This shaft joins the turning half of a drone's motor to its two bearings. The magnets sit in the bell, and the propeller's hub is mounted directly on the bell. Heights are measured from the motor's foot.

- Bearings: two 6001 (12 × 28 × 8 mm), starting at 0.1 and 22 mm, with a loose 13.9 mm spacer between their inner rings. All must be clamped from below.
- The fixed housing reaches up to 32 mm and has a 24 mm bore at its top.
- Bell: underside at 41 mm, 2 mm thick. Hub: on top of it, 7 mm thick. Both have a 10 mm centre bore and four 4.5 mm holes on a 23 mm circle.
- Up to 155 N of lift and 6.5 N m of motor torque, at 3,900 rpm.
- Bell and hub must run true.
- Spray, fertiliser and wash water.
- Quantity: 1,600 a year.

Because magnets and propeller share the bell, drive torque passes from bell to hub through their clamped joint. The shaft only has to carry lift and keep the rotor true. Plain 303 stainless is strong enough, turns well and stands the wet.

The bearing seat is 11.99 mm and ends at a 16 mm shoulder against the upper inner ring. An M5 thread in the lower end takes the clamping screw. The shaft stops at 0.5 mm, 0.4 mm short of the lower ring's face, so the screw's washer presses on the ring and not on the shaft.

The shoulder rises to 36 mm and lifts the flange 4 mm clear of the housing. The flange is 31 mm across and 5 mm thick, with four M4 threads on the 23 mm circle. Above it a 9.97 mm spigot centres the bell and 4 mm of the hub.

Both seats are turned in one chucking and then ground. The spigot and the flange's upper face are turned last, from the ground seats, so that bell and hub run true with the bearings.

The part in CadQuery (millimetres):

```python
"""Motor shaft."""

import cadquery as cq

PITCH = {3: 0.5, 4: 0.7, 5: 0.8, 6: 1.0}
BEARING_W = 8
BEARING_Z = (0.1, 22)
SHAFT_D, FLANGE_D, FLANGE_Z, SPIGOT_D, HUB_PCD = 11.99, 31, 36, 10, 23
SHAFT_END, SHAFT_THREAD, SHAFT_CORE = 0.5, 11, 14  # the end stands back, so that its screw clamps both inner rings and their spacer
BELL_WEB = 41
BELL_TOP = 43


def tapped(d, start, end, depth):
    """A blind thread from start to end, over a core hole that goes on to depth."""
    thread = cq.Workplane("XY", origin=(0, 0, start)).circle(d / 2).extrude(end - start)
    core = cq.Workplane("XY", origin=(0, 0, start)).circle((d - PITCH[d]) / 2).extrude(depth - start)
    return thread.union(core)


def turned(profile):
    """Revolves a closed list of (diameter, length) about Z."""
    points = [(d / 2, at) for d, at in profile]
    return cq.Workplane("XZ").polyline(points).close().revolve(360, (0, 0), (0, 1))


SPACER_D = 16
SHAFT_STEM = [(SHAFT_D - 1, SHAFT_END), (SHAFT_D, SHAFT_END + 0.5), (SHAFT_D, BEARING_Z[1] + BEARING_W), (SPACER_D, BEARING_Z[1] + BEARING_W), (SPACER_D, FLANGE_Z),
              (FLANGE_D, FLANGE_Z), (FLANGE_D, BELL_WEB)]
SHAFT_HEAD = [(SPIGOT_D - 1, BELL_TOP + 4), (SPIGOT_D - 0.03, BELL_TOP + 3.5), (SPIGOT_D - 0.03, BELL_WEB)]

hub_holes = (
    cq.Workplane("XY", origin=(0, 0, FLANGE_Z))
    .polarArray(HUB_PCD / 2, 45, 360, 4)
    .circle(4 / 2)
    .extrude(BELL_WEB - FLANGE_Z)
)

shaft = (
    turned([(0, SHAFT_END), *SHAFT_STEM, *SHAFT_HEAD[::-1], (0, BELL_TOP + 4)])
    .cut(tapped(5, SHAFT_END, SHAFT_THREAD, SHAFT_CORE))
    .cut(hub_holes)
)

result = shaft
```
